- Turns the steering horn of a model-car servo, 90° each way. Heights in mm from the lower bearing's underside.
- Lower bearing 8 × 12 × 3.5 at 0 to 3.5, its bore on a fixed post.
- Upper bearing 10 × 15 × 4 at 14.4 to 18.4, fitted over the shaft's top; end float 0.25.
- Steel pinion, 16.5 away, at 0 to 10: 10 teeth, module 1, 25°, unshifted. Above it a wheel comes within 5.7 of this axis.
- Horn: 17 teeth on 8.2, up to 25; self-tapping screw, 2.1 pilot.
- Sensor coupler at 3.8 to 6.2: 7 round, 6.2 over ribbed flats.
- Fixed ribs must stop it at 93° to each side of the direction away from the pinion. They stand 7.8 or more from the axis, at 9.9 to 16.6, with faces 1.5 off the radial line.
- Free radius at the teeth: 12.6.
- 1.96 N m at stall, 78 N sideways at the horn; 60 °C; low mass.
- 50,000 a year.

One moulding in glass-filled nylon makes gear, shaft and spline, so no joint has to carry the 1.96 N m.

The centre distance gives 23 teeth, 25 mm over the tips. The tooth force is 1.96 N m / 11.5 mm = 170 N. Spread over a 9.5 mm face, it gives an estimated 56 MPa at the root, against about 105 MPa for the material. The teeth are slightly thickened, since the steel pinion can spare the width. At the spline's 7.6 mm root the shear stress is about 23 MPa.

The lower bearing is pressed into the gear's underside, and the upper one slides onto a 9.97 mm journal. A groove and a recess leave a 1.9 mm web with six ribs below it, five ribs and the stop lug above it, and the shaft is cored to 5.4 mm. This keeps the walls even, so the rim stays round as it cools.

A 3 mm wide lug, reaching 10.1 mm out, meets the stop ribs.

The part in build123d (millimetres):

```python
"""Output gear."""

import math
from collections import namedtuple
from build123d import *

DRAFT, CORE_DRAFT = 0.5, 0.8
SLOPE, CORE_SLOPE = math.tan(math.radians(DRAFT)), math.tan(math.radians(CORE_DRAFT))
LEAD_IN = 0.3
INSIDE_R = 0.5
Stage = namedtuple("Stage", "module pinion wheel angle pinion_addendum wheel_addendum shift pinion_thin wheel_thin")
STAGE_4 = Stage(1, 10, 23, 25, 1, 1, 0, 0.12, -0.06)  # 170 N: steel 76 MPa, plastic 56
DEDENDUM = 1.25
BEARING_PRESS, BEARING_SLIP = 0.03, 0.03
SEAT_PLAY, CRUSH = 0.1, 0.1  # play at the coupler's flats, which its ribs take up; press on its round ends
END_FLOAT = 0.25
GREASE_GAP = 0.1
DECK_Z, DECK_T = 29.8, 1.8
DECK_TOP = DECK_Z + DECK_T
STOUT_RIB_T = 1.4
THRUST_PAD_H = 0.3
GEAR_1_Z = DECK_TOP + THRUST_PAD_H
GEAR_1_H = 6.6
GEAR_3_Z = GEAR_1_Z + GEAR_1_H + GREASE_GAP
UPPER_BEARING, LOWER_BEARING = (10, 15, 4, 11.8, 13.5), (8, 12, 3.5, 9.4, 10.9)
UPPER_BEARING_Z = 53
RING_RELIEF = 0.3
SPLINE_TEETH, SPLINE_D, SPLINE_ROOT_D, SPLINE_TOP, SPLINE_EDGE_R, SPLINE_TAPER = 17, 8.2, 7.6, 63.6, 1.2, 0.15
SPLINE_LOBE = 0.84  # a tooth's share of the pitch
HORN_PILOT_D, HORN_PILOT_MOUTH, CROWN_D, CROWN_DEPTH = 2.1, 0.2, 5.2, 0.15
OUTPUT_Z, OUTPUT_FACE, OUTPUT_WEB, OUTPUT_RIM_D = GEAR_3_Z, 9.5, 1.9, 15.6
STRAIGHT_FACE, END_RELIEF = 8, 0.04  # above 8 mm the teeth are eased by this shift, to leave the mould and to meet the steel pinion off their ends
OUTPUT_HUB_D, OUTPUT_GROOVE_D = 14.3, 16.6  # the groove round the lower bearing
SHOULDER_D, SHAFT_CORE_D, HORN_PILOT_DEPTH, OUTPUT_RIBS = 11, 5.4, 8, 6
LUG_W = 3
LUG_R = 10.1
LUG_H = 3.4
STOP_GAP = 0.4
POT_SHAFT_H = 15
COUPLER_D = 7
COUPLER_W = 6
COUPLER_H = 2.4
COUPLER_Z = DECK_Z + POT_SHAFT_H - COUPLER_H
UP = (Align.CENTER, Align.CENTER, Align.MIN)


def above(z, x=0):
    """A sketch plane that looks up."""
    return Plane((x, 0, z), x_dir=(1, 0, 0), z_dir=(0, 0, 1))


def below(z, x=0):
    """A sketch plane that looks down."""
    return Plane((x, 0, z), x_dir=(1, 0, 0), z_dir=(0, 0, -1))


def discs(plane, d, places=((0, 0),)):
    with BuildSketch(plane) as sketch:
        with Locations(*places):
            Circle(d / 2)
    return sketch.sketch


def bars(plane, length, width, places=((0, 0),), radius=0):
    with BuildSketch(plane) as sketch:
        with Locations(*places):
            RectangleRounded(length, width, radius) if radius else Rectangle(length, width)
    return sketch.sketch


def lead_ins(plane, d, places=((0, 0),), size=LEAD_IN):
    """Cutters for the chamfered mouths of holes that run into the plane's normal."""
    with BuildPart() as cutter:
        with Locations(plane), Locations(*places):
            Cone(d / 2 + size, d / 2 - size, 2 * size, align=UP)
    return cutter.part


def recess(plane, outside, inside, depth, taper=1):
    """A drafted groove between a rim and a hub, with rounded corners in its floor; without a hub, a pocket."""
    lean = depth * math.tan(math.radians(taper))
    with BuildPart() as hollow:
        with Locations(plane):
            Cone(outside / 2, outside / 2 - lean, depth, align=UP)
            if inside:
                Cone(inside / 2, inside / 2 + lean, depth, align=UP, mode=Mode.SUBTRACT)
        fillet(hollow.faces().sort_by(Axis(plane.origin, plane.z_dir))[-1].edges(), INSIDE_R)
    return hollow.part


def polar(r, angle):
    return r * math.cos(angle), r * math.sin(angle)


def tip_radius(stage, teeth, shift):
    addendum = stage.pinion_addendum if teeth == stage.pinion else stage.wheel_addendum
    return stage.module * (teeth / 2 + addendum + shift)


def gear_outline(plane, stage, teeth, shift, thin, turn=0):
    """Involute teeth whose fully rounded roots run tangent into the flanks; the first tooth lies at the angle turn."""
    alpha, step = math.radians(stage.angle), 2 * math.pi / teeth
    base, tip = stage.module * teeth / 2 * math.cos(alpha), tip_radius(stage, teeth, shift)
    root = stage.module * (teeth / 2 + shift - DEDENDUM)
    involute = lambda a: math.tan(a) - a
    half = lambda r: (math.pi / 2 + 2 * shift * math.tan(alpha) - thin) / teeth + involute(alpha) - involute(math.acos(base / r))
    root_r = 0
    for _ in range(20):  # the largest circle that lies in the gap, on the root circle
        centre = max(base, root + root_r)
        root_r = base * (step / 2 - half(centre))
    foot = math.hypot(base, max(0, math.sqrt(centre ** 2 - base ** 2) - root_r))
    radii = [foot + (tip - foot) * f for f in (0, 0.15, 0.4, 0.7, 1)]
    with BuildSketch(plane) as sketch:
        with BuildLine():
            for k in range(teeth):
                a = math.radians(turn) + k * step
                Spline([polar(r, a - half(r)) for r in radii])
                ThreePointArc(polar(tip, a - half(tip)), polar(tip, a), polar(tip, a + half(tip)))
                Spline([polar(r, a + half(r)) for r in reversed(radii)])
                ThreePointArc(polar(foot, a + half(foot)), polar(root, a + step / 2), polar(foot, a + step - half(foot)))
        make_face()
    return sketch.sketch


def wheel_outline(plane, stage, relief=0):
    return gear_outline(plane, stage, stage.wheel, -stage.shift - relief, stage.wheel_thin)


def slip_journal(plane, bearing, length):
    """A moulded journal onto which the bore of a bearing slides."""
    with BuildPart() as journal:
        extrude(discs(plane, bearing[0] - BEARING_SLIP), length)
        chamfer(journal.edges().group_by(Axis.Z)[-1], LEAD_IN)
    return journal.part


def spline_outline(plane, inset):
    step, root, tip = 2 * math.pi / SPLINE_TEETH, SPLINE_ROOT_D / 2 - inset, SPLINE_D / 2 - inset
    with BuildSketch(plane) as sketch:
        with BuildLine():
            for k in range(SPLINE_TEETH):
                start, end = (k - SPLINE_LOBE / 2) * step, (k + SPLINE_LOBE / 2) * step
                ThreePointArc(polar(root, start), polar(tip, k * step), polar(root, end))
                Line(polar(root, end), polar(root, start + step))
        make_face()
    return sketch.sketch


def flatted(plane, d, flats, turn=0):
    """A round with two flats, which lie along the angle turn."""
    with BuildSketch(plane) as sketch:
        Circle(d / 2)
        Rectangle(2 * d, flats, rotation=turn, mode=Mode.INTERSECT)
    return sketch.sketch


shoulder, top = UPPER_BEARING_Z - END_FLOAT - OUTPUT_Z, SPLINE_TOP - OUTPUT_Z
journal_top, seat = shoulder + END_FLOAT + UPPER_BEARING[2], LOWER_BEARING[2]
web_top, pocket_top = seat + OUTPUT_WEB, COUPLER_Z + COUPLER_H - OUTPUT_Z
with BuildPart() as spline:
    extrude(discs(above(journal_top), SPLINE_D + 2 * SPLINE_TAPER), top - journal_top)
    fillet(spline.edges().group_by(Axis.Z)[-1], SPLINE_EDGE_R)
    loft([spline_outline(above(journal_top), -SPLINE_TAPER / 2), spline_outline(above(top), SPLINE_TAPER / 2)], ruled=True, mode=Mode.INTERSECT)
with BuildPart() as gear:
    # rim on a central web with ribs
    extrude(wheel_outline(above(0), STAGE_4), STRAIGHT_FACE)
    loft([wheel_outline(above(STRAIGHT_FACE), STAGE_4), wheel_outline(above(OUTPUT_FACE), STAGE_4, END_RELIEF)], ruled=True)
    add(recess(below(OUTPUT_FACE), OUTPUT_RIM_D, SHOULDER_D, OUTPUT_FACE - web_top, CORE_DRAFT), mode=Mode.SUBTRACT)
    add(recess(above(0), OUTPUT_GROOVE_D, OUTPUT_HUB_D, seat, DRAFT), mode=Mode.SUBTRACT)
    for k in range(OUTPUT_RIBS // 2):
        extrude(bars(below(seat).rotated((0, 0, 360 * k / OUTPUT_RIBS)), OUTPUT_GROOVE_D + 1, STOUT_RIB_T), seat - STOP_GAP, taper=DRAFT)
        extrude(bars(above(web_top).rotated((0, 0, 360 * k / OUTPUT_RIBS)), OUTPUT_RIM_D + 1, STOUT_RIB_T), OUTPUT_FACE - web_top - STOP_GAP, taper=DRAFT)
    # stop lug, shaft and the journal of a 6700 bearing
    extrude(bars(above(web_top, -LUG_R / 2), LUG_R, LUG_W + 2 * SLOPE * (OUTPUT_FACE + STOP_GAP - web_top)), OUTPUT_FACE + LUG_H - web_top, taper=DRAFT)
    with Locations(above(OUTPUT_FACE)):
        Cone(SHOULDER_D / 2, SHOULDER_D / 2 - (shoulder - OUTPUT_FACE) * CORE_SLOPE, shoulder - OUTPUT_FACE, align=UP, rotation=(0, 0, 180))
    add(slip_journal(above(shoulder), UPPER_BEARING, journal_top - shoulder))
    # spline, with the pilot hole of the horn screw
    add(spline.part)
    extrude(discs(below(top), CROWN_D), CROWN_DEPTH, taper=45, mode=Mode.SUBTRACT)
    extrude(discs(below(top), HORN_PILOT_D), HORN_PILOT_DEPTH, taper=CORE_DRAFT, mode=Mode.SUBTRACT)
    add(lead_ins(below(top - CROWN_DEPTH), HORN_PILOT_D, size=HORN_PILOT_MOUTH), mode=Mode.SUBTRACT)
    # seat for an MR128 bearing, coupler pocket and core
    extrude(discs(above(0), LOWER_BEARING[1] - BEARING_PRESS), seat, mode=Mode.SUBTRACT)
    add(lead_ins(above(0), LOWER_BEARING[1]), mode=Mode.SUBTRACT)
    extrude(discs(above(seat), LOWER_BEARING[4]), RING_RELIEF, mode=Mode.SUBTRACT)
    extrude(flatted(above(seat), COUPLER_D - CRUSH, COUPLER_W + SEAT_PLAY, 90), pocket_top - seat, mode=Mode.SUBTRACT)
    extrude(discs(above(pocket_top), SHAFT_CORE_D), top - HORN_PILOT_DEPTH - OUTPUT_WEB - pocket_top, taper=CORE_DRAFT, mode=Mode.SUBTRACT)

result = gear.part
```
